Painted radiators are tied together for transport by a steel angle bolted to their lugs. Something soft must keep the angle and the bolt heads from scarring the paint.

Datum is the bolt's axis:
- The lug is 10 mm thick and 50 mm wide, and ends 25 mm beyond the bolt. The header pipe begins 27.5 mm the other way.
- On one face lie a washer and a bolt head, 8.9 mm high together.
- On the other face the M10 bolt comes out, and the angle is clamped against a steel spacer 20 mm across and 2 mm thick. The clamping force must go through the spacer.
- It is fitted by hand from the lug's tip, with the bolt already in place.
- One journey outdoors.
- 12,000 a year.

It goes on from the tip with the bolt already there, so it is a U that slides over the lug, with an open slot for the bolt. I cut it flat from 3 mm polyethylene foam on a steel-rule die and fold it warm over a bar.

The inside is 20 mm wide, enough for lug, washer and bolt head at 18.9 mm. The legs reach 25 mm past the bolt towards the pipe and stop 2.5 mm short of it.

On the angle's side an 11 mm slot runs in from the edge and ends in a 20 mm hole round the bolt. The steel spacer drops into this hole and takes the clamping force, while the foam beside it is squeezed from 3 to 2 mm and stays put. The pad is 110 mm long, 30 mm more than the lug on each side, to cover the paint near the angle.

CAD program (build123d, mm):

```python
"""Lug pad. Foam that keeps the angle off the paint, folded round the lug and the bolt's head."""

from build123d import *

LUG_W = 50
SLOT_W = 11
PAD_T, PAD_H, PAD_R, PAD_LEG = 3, 110, 10, 50
PAD_HOLE = 20  # round a steel spacer, through which the bolt clamps

with BuildPart() as pad:
    with BuildSketch(Plane.XZ), Locations((LUG_W / 2 - PAD_LEG, PAD_T + PAD_R)):
        SlotCenterToCenter(2 * PAD_LEG, 2 * (PAD_R + PAD_T))
        SlotCenterToCenter(2 * PAD_LEG, 2 * PAD_R, mode=Mode.SUBTRACT)
    extrude(amount=PAD_H / 2, both=True)
    split(bisect_by=Plane.YZ.offset(LUG_W / 2 - PAD_LEG))
    with BuildSketch():
        SlotCenterPoint((-PAD_LEG, 0), (0, 0), SLOT_W)  # slides over the bolt
        Circle(PAD_HOLE / 2)
    extrude(amount=PAD_T, mode=Mode.SUBTRACT)

result = pad.part
```
